We need the bracket that carries one corner of a delivery robot's plastic cover on the frame's side wall. Take the datum on the wall's outer face, at the level where the cover's own bracket rests. That bracket is flat underneath and 24 mm wide; its M5 screw comes up from below, 23 mm out from the wall. The wall has two M5 nuts, 17 and 35 mm below the datum.

The cover grows with heat and is not placed exactly: allow 3 mm either way along the wall and 0.5 mm across. The cover's side is 64 mm out from the wall. Worst load is 120 N straight down, from a bag on the roof's corner and the cover's share; it acts 29 mm along the wall from the screw. It gets splashed. 1,600 a year.

The load hangs 23 mm out from a flat wall, so an angle bracket does the job: one bend, cut by laser from 3.04 mm aluminium 5052, which stands splashes bare. The shelf reaches 33 mm out, which leaves metal beyond the screw and stays well short of the cover's side. The upright leg is 44 mm long and takes both wall screws in 5.5 mm holes.

At the upper screw hole 18.5 mm of the leg's width is left: 120 × 21.5 / 28.5 mm³ = 91 MPa, about half of what the sheet bears before it yields. The load's offset along the wall also twists the shelf: 3 × 120 × 29 / (24 × 3.04²) = 47 MPa of shear.

The cover's screw passes a slot 6 wide and 12 long, laid along the wall. An M5 screw can shift 3.5 mm either way in it and 0.5 mm across.

The model, in CadQuery:

```python
"""Shell shelf."""

import cadquery as cq

THICK, THICK_R = 3.04, 4  # this bracket's aluminium sheet and its inside bend radius
CLEAR = {3: 3.4, 4: 4.5, 5: 5.5, 6: 6.6, 8: 9}
HANGER_X = 238
HANGER_Z = 262
HANGER_W = 24
HANGER_H = 44
SHELF_BOLTS, SHELF_SLOT = [HANGER_Z - 17, HANGER_Z - 35], (6, 12)  # the slots let the shell grow with heat
WALL_X = 215

length = HANGER_X - WALL_X + 10

shelf = (
    cq.Workplane("XZ")
    .polyline([(0, 0), (0, -HANGER_H), (THICK, -HANGER_H), (THICK, -THICK), (length, -THICK), (length, 0)])
    .close()
    .extrude(HANGER_W / 2, both=True)
    .edges(cq.selectors.NearestToPointSelector((THICK, 0, -THICK)))
    .fillet(THICK_R)
    .edges(cq.selectors.NearestToPointSelector((0, 0, 0)))
    .fillet(THICK_R + THICK)
)

shelf = (
    shelf.copyWorkplane(cq.Workplane("XY", origin=(HANGER_X - WALL_X, 0, 0)))
    .slot2D(SHELF_SLOT[1], SHELF_SLOT[0], 90)
    .cutBlind(-THICK)
)

shelf = (
    shelf.copyWorkplane(cq.Workplane("YZ"))
    .pushPoints([(0, z - HANGER_Z) for z in SHELF_BOLTS])
    .circle(CLEAR[5] / 2)
    .cutBlind(THICK)
)

result = shelf
```
